The lamp end of a vacuum slit unit needs a removable cover, 60 a year, that carries the lamp's quick coupling on 28 mm of 38.1 mm tube and is opened a few times a year to reach the slit; the shop has no leak-tight welding. It closes a 130 mm housing with a 96 mm bore, a 96 × 2.5 mm O-ring in a 102.6 mm recess and six M6 screws on a 117 mm circle, against 1 bar outside and 10⁻⁶ mbar inside, with bakes at 100 °C. Measured back from the housing's front face, screw heads on the slit frame come within 0.55 mm, the frame is 87 mm across from 3 mm and 95.9 mm across from 4.5 mm, and an f/6.5 beam must pass from a 3 × 20 mm slit at 5.1 mm.

A tube joined to a plate would need a leak-tight weld, so both are turned from one piece of 6061-T6. The surface stays bare for the vacuum.

The plate is 6 mm thick. As a plain disc on the 102.6 mm edge it sees about 1.25 × 0.1 × 51.3²/6² ≈ 9 MPa, and even double that at the bore is little for this alloy.

The tube's bore is 26 mm. The beam has spread to 20 + 37.1/6.5 ≈ 25.7 mm where the bore ends, at a 33 mm recess in the mouth.

Behind the plate a lip 4 mm long and 95.9 mm across centres the cover in the housing and backs the O-ring from inside. It is bored 88 mm to pass round the frame's 87 mm top, and stops 0.5 mm short of the frame's wider part. The screw holes are 7 mm. A shallow groove runs round the front face.

The part in FreeCAD (millimetres):

```python
"""Cover. z = 0 is the plate's front face, with the tube toward +z; the housing's front face lies at z = -6."""

import math

import FreeCAD as App
import Part
from FreeCAD import Vector

CLEAR = {1.6: 2.1, 3: 3.4, 4: 4.5, 6: 7}  # clearance holes by screw size; the cover has M6
OUTER_D, COVER_T, BOLT_CIRCLE, BOLT_CHAMFER_D = 130, 6, 117, 8
COVER_SCREWS = [
    (BOLT_CIRCLE / 2 * math.cos(math.radians(a)), BOLT_CIRCLE / 2 * math.sin(math.radians(a)))
    for a in range(90, 450, 60)
]
TUBE_D, TUBE_L, TUBE_BORE = 38.1, 28, 26  # 1.5 inch tube for a quick coupling
RECESS_D, RECESS_DEPTH = 33, 2
GROOVE_D, GROOVE_W, GROOVE_DEPTH = 102, 4, 0.6
FRONT_BORE, LIP_BORE, LIP_H, REGISTER_PLAY = 96, 88, 4, 0.1
LIP_D, LIP_Z = FRONT_BORE - REGISTER_PLAY, -COVER_T - LIP_H
COVER_FRONT = [(TUBE_D - 1.2, TUBE_L), (TUBE_D, TUBE_L - 0.6), (TUBE_D, 0), (OUTER_D - 0.8, 0), (OUTER_D, -0.4)]
COVER_BACK = [(LIP_D - 1, LIP_Z), (LIP_D, LIP_Z + 0.5), (LIP_D, -COVER_T), (OUTER_D - 0.8, -COVER_T), (OUTER_D, 0.4 - COVER_T)]
COVER_MOUTH = [(RECESS_D + 0.6, TUBE_L), (RECESS_D, TUBE_L - 0.3), (RECESS_D, TUBE_L - RECESS_DEPTH), (TUBE_BORE, TUBE_L - RECESS_DEPTH)]
COVER_LIP = [(LIP_BORE, LIP_Z), (LIP_BORE, -COVER_T), (TUBE_BORE, -COVER_T)]


def turned(*corners):
    points = [Vector(d / 2, 0, z) for d, z in corners]
    profile = Part.Face(Part.makePolygon(points + points[:1]))
    return profile.revolve(Vector(0, 0, 0), Vector(0, 0, 1), 360)


cover = turned(*COVER_FRONT, *COVER_BACK[::-1], *COVER_LIP, *COVER_MOUTH[::-1])

base = Vector(0, 0, -GROOVE_DEPTH)
groove = Part.makeCylinder((GROOVE_D + GROOVE_W) / 2, 2 * GROOVE_DEPTH, base)
groove = groove.cut(Part.makeCylinder((GROOVE_D - GROOVE_W) / 2, 2 * GROOVE_DEPTH, base))
groove = groove.makeFillet(0.5, [e for e in groove.Edges if isinstance(e.Curve, Part.Circle)])
cover = cover.cut(groove)

down = Vector(0, 0, -1)
for x, y in COVER_SCREWS:
    cover = cover.cut(Part.makeCylinder(CLEAR[6] / 2, COVER_T + 2, Vector(x, y, 1), down))
    # 90 degree countersink: as deep as its radius
    cover = cover.cut(Part.makeCone(BOLT_CHAMFER_D / 2, 0, BOLT_CHAMFER_D / 2, Vector(x, y, 0), down))

result = cover
Part.show(result)
```
